On a cross trainer, each swinging handle is a separate tube that the buyer puts on. We need the stump that it fits over.

The datum is the arm's pivot axis. The pivot hub is a steel tube, 32 mm in diameter, lying crosswise, and the stump is welded upright on top of it. The handle is a 32 x 1.5 mm tube, so 29 mm inside. Its lower end is 22 mm above the datum.

Two bolts, 45 and 82 mm above the datum, run from the front into both, and an M6 screw through the handle's rear wall closes each. Each bolt has an 8 mm round shank and, under its head at the front, an 8 mm square neck, 4 mm long, that must not turn.

Hands push and pull with up to 300 N, 568 mm above the datum and 136 mm to one side, at every stride. Indoor use with sweat. There are two on each machine: 40,000 a year.

The handle's 29 mm bore leaves room for a 28.6 mm tube, which leaves 0.4 mm for coating and play. What remains to be chosen is its wall and length.

The bolt holes lie front and rear, where bending is highest. At the lower bolt, 300 N x 523 mm gives 157 N·m. If the spigot carried all of it, a 3 mm wall would see about 190 MPa net of the holes. A 1.5 mm wall would see over 310 MPa, too close to the 355 MPa yield of S355.

That covers one hard pull, but not 300 N at every stride. At the weld, 10 mm above the datum, 300 N x 558 mm gives 167 N·m and 120 MPa, so 240 MPa from push to pull. A full-depth weld bears a swing of about 70 MPa for two million strides; at 240 MPa it would crack after some 50,000. Even a solid 28.6 mm bar would swing through 146 MPa. So no spigot that fits this hub and this handle will last. The one drawn here, 28.6 mm with a 3 mm wall, is too weak for the load and must not be made: the handle could break off in the user's hand.

A 50 x 4 mm spigot would bring the swing at the weld down to about 55 MPa. At the lower bolt it would swing through about 66 MPa net of the holes, where drilled steel bears about 90. But it fits neither the 32 mm hub nor the 29 mm bore, so it can only come together with new neighbours. That is for the lead engineer to decide, and until then the spigot stays as drawn.

The wider joint takes a hub of 54 mm, 11 mm longer at its outer end, and an axle 11 mm longer at each end. The swing arm, welded under the hub, carries nearly the same moment: 166 N·m, which swings its 32 x 1.5 mm tube through about 317 MPa at that weld. It needs 50 x 4 mm there too, which gives about 53 MPa. The covers round the pivot need 11 mm more room all round.

That hub's top would be 27 mm above the datum, so the handle would need a foot with a 50.4 mm bore and a 1.5 mm wall, which starts at 33 mm instead of 22 mm, and bolts 21 mm longer. Just above the spigot, 300 N x 464 mm gives 139 N·m, and the handle's 32 x 1.5 mm tube itself swings through about 266 MPa, where plain tube bears about 160. It needs a 3 mm wall there, which gives about 153 MPa, and no weld where it widens into the foot.

The spigot reaches 104 mm above the pivot, 22 mm past the upper bolt, so the handle bears on it over 82 mm as drawn, and over 71 mm with the higher foot. The lower end is notched to sit round the hub. The handle's end stays 6 mm clear of the hub's top, which leaves room for the weld.

The tube is sawn and drilled 8.5 mm through. The front holes are then squared to 8.3 mm, to hold the bolts' necks while the buyer tightens them.

CAD program (CadQuery, mm):

```python
"""Arm spigot."""

import cadquery as cq

HUB_D = 32
TUBE_D = 60
ARM_D = 32
COPE = 8
ARM_SPIGOT, HANDLE_BOLTS, HANDLE_HOLES = (28.6, 3, 104), (45, 82), [("-X", 8.5), ("+X", 6.5)]
NECK_HOLE = (8.3, 8.3, 0.5)  # takes the square neck of a carriage bolt or sleeve bolt


def neck_hole(z):
    w, h, r = NECK_HOLE
    return (
        cq.Workplane("YZ", origin=(0, 0, z))
        .rect(w, h)
        .extrude(-TUBE_D)
        .edges("|X")
        .fillet(r)
    )


d, wall, top = ARM_SPIGOT
p = (
    cq.Workplane("XY", origin=(0, 0, COPE + 2))
    .circle(d / 2)
    .circle(d / 2 - wall)
    .extrude(top - COPE - 2)
)
p = p.cut(cq.Workplane("XZ").circle(HUB_D / 2).extrude(ARM_D, both=True))
for z in HANDLE_BOLTS:
    bolt_hole = (
        cq.Workplane("YZ", origin=(0, 0, z))
        .circle(HANDLE_HOLES[0][1] / 2)
        .extrude(ARM_D, both=True)
    )
    p = p.cut(bolt_hole).cut(neck_hole(z))

result = p
```
